Two narrow sheet-steel tanks, one for fuel and one for oil, stand on the deck of a farm robot. This part closes a tank's bottom and holds it down.

Datum: the tank's front face, on its centre line.
- Tank body: 105 mm wide, 444 mm long, walls 1.9 mm.
- Deck: flat, with holes for M8 bolts at 30 mm either side of the centre line, 14 mm ahead of the tank and 14 mm behind it.
- Drain: a threaded boss with a 28 mm spigot enters from below, on the centre line, 284 mm back. The deck is open there, 44 mm across.
- On one side a wall stands 56.5 mm from the centre line.
- Full tank: 25 kg, its centre about 190 mm up. Jolts: 5 g upward, 2 g sideways.
- Must stay tight with diesel or hydraulic oil.
- 40 a year, for left and right tanks.

Sideways jolts decide the thickness. At 2 g, 490 N × 190 mm over bolts 60 mm apart lifts two of them with 780 N each. Each bolt lies 14 mm outside the tank, so half the plate's width sees 780 × 14 / (54.5 × 4.76² / 6) = 53 MPa. In the 1.9 mm sheet of the walls it would be over 300 MPa, and the ears would bend.

So the floor is one flat piece of 4.76 mm S235, laser-cut, that runs 28 mm past the tank at each end as its own bolting ears. No separate feet are welded on. It is 109 mm wide: a 2 mm ledge along each wall takes the weld and still clears the neighbouring wall by 2 mm.

The drain hole is 28.3 mm, so the boss's spigot centres itself for welding. All holes are symmetrical about the centre line, and one part serves both tanks.

The model, in CadQuery:

```python
"""Tank floor."""

import cadquery as cq

T5 = 4.76
CLEAR = {3: 3.4, 4: 4.5, 5: 5.5, 6: 6.6, 8: 9, 10: 11, 12: 13, 16: 17, 20: 21}
TANK_W = 105
TANK_L = 444
TANK_EAR = 28
DRAIN_Y = 284
BOSS_SPIGOT = 6
M22 = (22, 1.5)

TANK_BOLT_SPOTS = [(x, y) for x in (-30, 30) for y in (-TANK_EAR / 2, TANK_L + TANK_EAR / 2)]


def boss_hole(port):
    return port[0] + BOSS_SPIGOT + 0.3


floor = (
    cq.Workplane("XY")
    .center(0, TANK_L / 2)
    .rect(TANK_W + 4, TANK_L + 2 * TANK_EAR)
    .extrude(-T5)
    .edges("|Z")
    .fillet(6)
    .faces(">Z")
    .workplane(origin=(0, 0, 0))
    .pushPoints(TANK_BOLT_SPOTS)
    .hole(CLEAR[8])
    .faces(">Z")
    .workplane(origin=(0, 0, 0))
    .pushPoints([(0, DRAIN_Y)])
    .hole(boss_hole(M22))
)

result = floor
```
